This is the top cover at the drive end of a pallet stacker, 300 a year, indoors. Take x from the centre line, y rearward from a plane 15 behind the skirt's front face and z from the floor, in mm. It continues a hood whose upper edge lies at z 834 out to x ±245 and at 784 beyond, and it may be 757 wide. Two posts at x ±130, y 264 end at z 988 with M6 threads. A tiller turret, 152 in diameter, turns at y 230, and the legs of an arch stand outside x ±325 from y 160 to 290. The cover must come off with both in place; a separate piece closes the rear. It carries a display with a 96 x 56 body and 4 mm bezel at (178, 124), a stop knob for a 22.3 hole at (-190, 218), and a key recess, its body 97 x 65 and its rim 108 x 76, on the front slope at x -170, z 899. A separate flap, 178 wide, fills the front of the tiller's opening back to y 200.

A large, lightly loaded skin at 300 a year suits thermoformed ABS with a 4 mm wall, its openings routed afterwards. The shape opens downward and its front slopes back, so it leaves the tool freely.

Removal decides the plan. The cowl ends at y 283, and the openings for turret and arch legs run out through that rear edge. With two screws and its leads undone, it slides off forward. The round opening leaves 2 mm round the turret.

The lower edge follows the hood's step 3 mm away, and the same seam surrounds the flap, so small forming errors don't show. The top lies at 992, which puts the skin on the posts. Its screw holes are 6.6 for M6.

Display and knob sit in hollows 4.5 deep with sloping sides. The display's 4 mm bezel therefore ends just below the surface around it. The key recess is a separate piece, so the cowl needs only a rounded opening there.

The part in CadQuery (millimetres):

```python
"""Cowl."""

import math
import cadquery as cq

T8 = 7.94
T10 = 9.53
CLEAR = {3: 3.4, 4: 4.5, 5: 5.5, 6: 6.6, 8: 9, 10: 11, 12: 13.5, 16: 17.5}
PANEL_HOLE = 22.3  # IEC 60947-5-1
RIGHT = (1, 0, 0)
SIDES = (1, -1)
HALF_WIDTH = 400
DRIVE_SIDE_X = 369
COVER_X = DRIVE_SIDE_X + T10
BRIDGE_Z = 900
BRIDGE_TOP = BRIDGE_Z + T8
ARCH_NOTCH = (322, 156, 294)  # x, y, y
SKIN_WALL = 4
SEAM = 3
COWL_POST = 80
COWL_TOP, COWL_REAR = BRIDGE_TOP + COWL_POST + SKIN_WALL, 335
SKIN_PROFILE = [(12, 230), (10, 600, 1500), (40, 845, 150), (68, 962, 22), (190, COWL_TOP, 150), (322, COWL_TOP, 20), (370, 944)]  # y, z, radius
SKIN_ROWS = [(0, 0, 0), (60, 0, 0), (120, 0, 0), (170, 0, 0), (205, 0, 0), (230, 0, 0), (252, 1.5, 0.5), (274, 5, 2), (296, 11, 5), (318, 22, 9), (340, 36, 15), (365, 53, 23), (390, 70, 32)]  # x, set back, drop
HOOD_BOTTOM, HOOD_TOP, HOOD_STEP_X, HOOD_STEP_Z = 256, 834, 245, 784
FLAP_HALF, FLAP_REAR, FLAP_BOTTOM = 89, 200, 880
KEY_POD = (-170, 899, 104, 72, 26)  # x, z, width, height, depth
DISPLAY = (178, 124, 96, 56)  # x, y, cut-out
ISOLATOR = (-190, 218)
DISH_DEPTH, DISH_SLOPE, DISPLAY_DISH, ISOLATOR_DISH = 4.5, 10, (141, 95, 25), 106  # the hollows round display and isolator, by their rims
COWL_SPLIT = 284  # the cowl parts behind the tiller and slides off forward, with arch and tiller in place
COWL_SCREWS = [(s * 130, 264) for s in SIDES]
SWIVEL_Y = 230
TURRET_R = 76


def level(z):
    return cq.Workplane("XY", origin=(0, 0, z))


def across(y):
    """Sketch in x and z; extrudes toward the drive end."""
    return cq.Workplane("XZ", origin=(0, y, 0))


def rect(u0, u1, v0, v1, radius=0):
    return [(u0, v0, radius), (u1, v0, radius), (u1, v1, radius), (u0, v1, radius)]


def centred(width, height, radius=0, at=(0, 0)):
    return rect(at[0] - width / 2, at[0] + width / 2, at[1] - height / 2, at[1] + height / 2, radius)


def contour(corners, radii):
    """Straight lines through the corners, each rounded to its radius."""
    stretches = []
    for k, (corner, radius) in enumerate(zip(corners, radii)):
        back, on = ((corners[n % len(corners)] - corner).normalized() for n in (k - 1, k + 1))
        if radius:
            half = back.getAngle(on) / 2
            crown = corner + (back + on).normalized() * (radius / math.sin(half) - radius)
            reach = radius / math.tan(half)
            stretches.append([corner + back * reach, crown, corner + on * reach])
        else:
            stretches.append([corner])
    edges = []
    for k, stretch in enumerate(stretches):
        if len(stretch) == 3:
            edges.append(cq.Edge.makeThreePointArc(*stretch))
        edges.append(cq.Edge.makeLine(stretch[-1], stretches[(k + 1) % len(stretches)][0]))
    return cq.Wire.assembleEdges(edges)


def outline(plane, points):
    """A closed wire through corners (u, v) or (u, v, radius), ready to extrude or revolve."""
    wire = contour([cq.Vector(*p[:2]) for p in points], [sum(p[2:]) for p in points])
    return plane.newObject([wire.moved(cq.Location(plane.plane))]).toPending()


def inset(points, by):
    """The same corners with every edge moved to its left; by is one distance, or one for each edge."""
    by = by if isinstance(by, (list, tuple)) else [by] * len(points)
    corners, moved = [cq.Vector(*p[:2]) for p in points], []
    for k, corner in enumerate(corners):
        come, go = (corner - corners[k - 1]).normalized(), (corners[(k + 1) % len(corners)] - corner).normalized()
        turn, radius = come.cross(go).z, sum(points[k][2:])
        spot = corner + (go * by[k - 1] - come * by[k]) * (1 / turn)
        moved.append((spot.x, spot.y, radius and max(radius - math.copysign(1, turn) * min(by[k - 1], by[k]), 0.6)))
    return moved


def on_skin(stretch, x, y):
    """The plane that touches a straight stretch of the hood's profile, facing outward."""
    a, b = (cq.Vector(x, *p[:2]) for p in SKIN_PROFILE[stretch : stretch + 2])
    run = b - a
    return cq.Plane(origin=a + run * ((y - a.y) / run.y), xDir=RIGHT, normal=(0, -run.z, run.y))


DISPLAY_SEAT = on_skin(3, *DISPLAY[:2])
DISPLAY_FLOOR = DISPLAY_SEAT.origin - DISPLAY_SEAT.zDir * DISH_DEPTH
DISPLAY_HOLE = centred(*DISPLAY[2:], 6, (DISPLAY_FLOOR.x, DISPLAY_FLOOR.y))


def skin(wall=0.0):
    """The body under hood and cowl, lofted across the truck; with a wall, the room inside it."""
    rows = [(-x, *rest) for x, *rest in SKIN_ROWS[:0:-1]] + SKIN_ROWS
    sections = []
    for k, (x, back, drop) in enumerate(rows):
        a, b = rows[max(k - 1, 0)], rows[min(k + 1, len(rows) - 1)]
        front, top = (wall * math.hypot(1, (b[n] - a[n]) / (b[0] - a[0])) for n in (1, 2))
        points = [(p[0] + back * (1, 1, 1, 1, 0.5, 0, 0)[n], p[1] - drop * (n > 2), *p[2:]) for n, p in enumerate(SKIN_PROFILE)]
        points.append((SKIN_PROFILE[-1][0], SKIN_PROFILE[0][1]))
        points = inset(points, [-front] * 3 + [-top] * 3 + [wall] * 2)
        sections.append(contour([cq.Vector(x, *p[:2]) for p in points], [p[2] for p in points]))
    return cq.Workplane(obj=cq.Solid.makeLoft(sections))


def hood_edge(gap):
    """The hood's outline from the front, or the cowl's lower edge a seam away from it."""
    half = [(HALF_WIDTH + 20, HOOD_BOTTOM - 40), (HALF_WIDTH + 20, HOOD_STEP_Z), (HOOD_STEP_X, HOOD_STEP_Z, 9), (HOOD_STEP_X, HOOD_TOP, 6)]
    return inset(half + [(-x, *rest) for x, *rest in reversed(half)], -gap)


def flap_edge(gap):
    return rect(-FLAP_HALF - gap, FLAP_HALF + gap, FLAP_BOTTOM - gap, COWL_TOP + 60, 22 + gap)


def flap_plan():
    return rect(-FLAP_HALF - SEAM, FLAP_HALF + SEAM, 0, FLAP_REAR + SEAM, 4)


def arch_notches():
    return [rect(*sorted((s * ARCH_NOTCH[0], s * (HALF_WIDTH + 20))), *ARCH_NOTCH[1:], 10) for s in SIDES]


def turret_gate():
    return rect(-TURRET_R - 2.5, TURRET_R + 2.5, SWIVEL_Y - 12, COWL_REAR, 10)


def tray(plane, rim, bevel, depth, wall, radius):
    """The display's hollow as a body: a rim, sloping sides and a flat face with a rounded edge; a negative wall makes it that much larger, for the skin's inner face."""
    def section(height):
        points = inset(rim, bevel * height / depth + wall * math.hypot(1, bevel / depth))
        return contour([cq.Vector(*p[:2], height) for p in points], [p[2] for p in points])

    body = cq.Workplane(obj=cq.Solid.makeLoft([section(-8), section(depth - wall)], True))
    body = body.faces(">Z").edges().fillet(radius - wall)
    return cq.Workplane(obj=body.val().moved(cq.Location(plane)))


def cowl_skin(wall=0.0):
    """The skin with the hollows for display and isolator."""
    floor, slope = -DISH_DEPTH - wall, DISH_SLOPE / DISH_DEPTH
    rim = ISOLATOR_DISH / 2 + wall * math.hypot(1, slope)
    inward = cq.Plane(origin=DISPLAY_SEAT.origin, xDir=RIGHT, normal=DISPLAY_SEAT.zDir * -1)
    dish = outline(
        cq.Workplane("XZ", origin=(*ISOLATOR, COWL_TOP)),
        [(0, floor), (rim + slope * floor, floor, 3 + wall), (rim + slope * 8, 8), (0, 8)],
    ).revolve(360, (0, 0, 0), (0, 1, 0))
    return skin(wall).cut(tray(inward, centred(*DISPLAY_DISH), DISH_SLOPE, DISH_DEPTH, -wall, 3)).cut(dish)


cowl = (
    cowl_skin()
    .intersect(outline(level(HOOD_STEP_Z), rect(-COVER_X + 0.5, COVER_X - 0.5, 0, COWL_SPLIT - 1)).extrude(300))
    .cut(cowl_skin(SKIN_WALL))
    .cut(outline(across(200), hood_edge(SEAM)).extrude(200))
    .cut(outline(across(FLAP_REAR - 20), flap_edge(SEAM)).extrude(250))
    .cut(outline(level(BRIDGE_Z + 50), flap_plan()).extrude(70))
    .cut(level(BRIDGE_Z).pushPoints([(0, SWIVEL_Y)]).circle(TURRET_R + 2).extrude(120))
)
for notch in [turret_gate(), *arch_notches()]:
    cowl = cowl.cut(outline(level(BRIDGE_Z), notch).extrude(120))
cowl = (
    cowl
    .cut(outline(across(100), centred(KEY_POD[2] - 6, KEY_POD[3] - 6, 24, KEY_POD[:2])).extrude(100))
    .cut(outline(level(BRIDGE_Z + 50), DISPLAY_HOLE).extrude(70))
    .cut(level(BRIDGE_Z).pushPoints([ISOLATOR]).circle(PANEL_HOLE / 2).extrude(120))
    .cut(level(BRIDGE_Z).pushPoints(COWL_SCREWS).circle(CLEAR[6] / 2).extrude(120))
)

result = cowl
```
